A single central screw clamps the shoulder pulley of a wafer robot to its hub, and the grip vacuum has to flow through it by a passage of at least 1.5 mm. The screw's head sits on the floor of a dish in the pulley, 82 mm across and 14.5 mm deep. Measured down from that floor, the pulley has an 8.5 mm hole 6 mm deep, and the shaft's M8 × 1 thread runs from 7 to 19 mm; the faces of pulley and hub meet on a ring 12 to 32 mm across and must carry 12 N m by friction. On top goes an M5 swivel fitting with a 3.5 mm thread and 16.5 mm of height, under a cover 25 mm above the dish's floor. Output is 300 a year.

Friction decides the preload. At a coefficient of 0.15 and a mean radius of 11.8 mm, 12 N m needs 6.8 kN. Tightening to 14 N m gives about 14 / (0.2 × 0.008) = 8.8 kN, which holds about 15 N m.

A 3 mm bore for the vacuum and a 6.5 mm neck under the head leave 26 mm², so the neck carries 335 MPa before torsion. Ordinary 303 or 304 would yield. I use 17-4PH, bought already aged to H1150, so no heat treatment follows the turning.

The shank is 16 mm long and engages 9 mm of the shaft's thread. The head is 7 mm high: enough for the M5 thread of the swivel, and low enough that the fitting ends 1.5 mm under the cover. Its hexagon is 14 mm across flats and presses on the pulley, outside the 0.4 mm chamfer of its hole, with less than 90 MPa.

The model, in build123d:

```python
"""Hollow bolt. Passes the vacuum; its thread is sealed."""

from build123d import *

LEAD_IN = 0.4
BOLT_D = 8
BOLT_L = 16
BOLT_HEAD = 7
BOLT_FLATS = 14
BOLT_BORE = 3
DOWN = (Align.CENTER, Align.CENTER, Align.MAX)


def top(points, z=0):
    return [Pos(x, y, z) for x, y in points]


def drill(places, diameter, depth):
    """Plain holes, and tapped ones at their major diameter."""
    with Locations(*places):
        Cylinder(diameter / 2, depth, align=DOWN, mode=Mode.SUBTRACT)


def pad(sketch, z0, z1, mode=Mode.ADD):
    extrude(Pos(0, 0, z0) * sketch, amount=z1 - z0, dir=(0, 0, 1), mode=mode)


def stepped(start, outside, inside=(), zero=0, edge=LEAD_IN):
    """Half section of a turned piece, from start upward in steps of (diameter, up to), with its corners chamfered. Heights count from zero."""
    def flank(rows):
        heights = [start, *(z for _, z in rows)]
        return [Vector(d / 2, z - zero) for (d, z1), z0 in zip(rows, heights) for z in (z0, z1)]

    ring = flank(outside) + flank(inside or [(0, outside[-1][1])])[::-1]
    points = []
    for before, here, after in zip(ring[-1:] + ring, ring, ring[1:] + ring[:1]):
        a, b = here - before, after - here
        broken = here.X > 0 and a.cross(b).Z > 0 and min(a.length, b.length) > 2.4 * edge > 0
        points += [here - a.normalized() * edge, here + b.normalized() * edge] if broken else [here]
    with BuildSketch(Plane.XZ) as section:
        Polygon(*points, align=None)
    return section.sketch


def turn(*steps, **sizes):
    revolve(stepped(*steps, **sizes), Axis.Z)


def flats(across):
    with BuildSketch() as outline:
        RegularPolygon(across / 2, 6, major_radius=False)
    return outline.sketch


def hexagon(across_flats, z0, z1, mode=Mode.ADD):
    pad(flats(across_flats), z0, z1, mode)


with BuildPart() as bolt:
    turn(-BOLT_L, [(BOLT_D, -2), (BOLT_D - 1.5, BOLT_HEAD)])
    hexagon(BOLT_FLATS, 0, BOLT_HEAD)
    drill(top([(0, 0)], BOLT_HEAD), BOLT_BORE, BOLT_HEAD + BOLT_L)
    drill(top([(0, 0)], BOLT_HEAD), 5, BOLT_HEAD - 1)

result = bolt.part
```
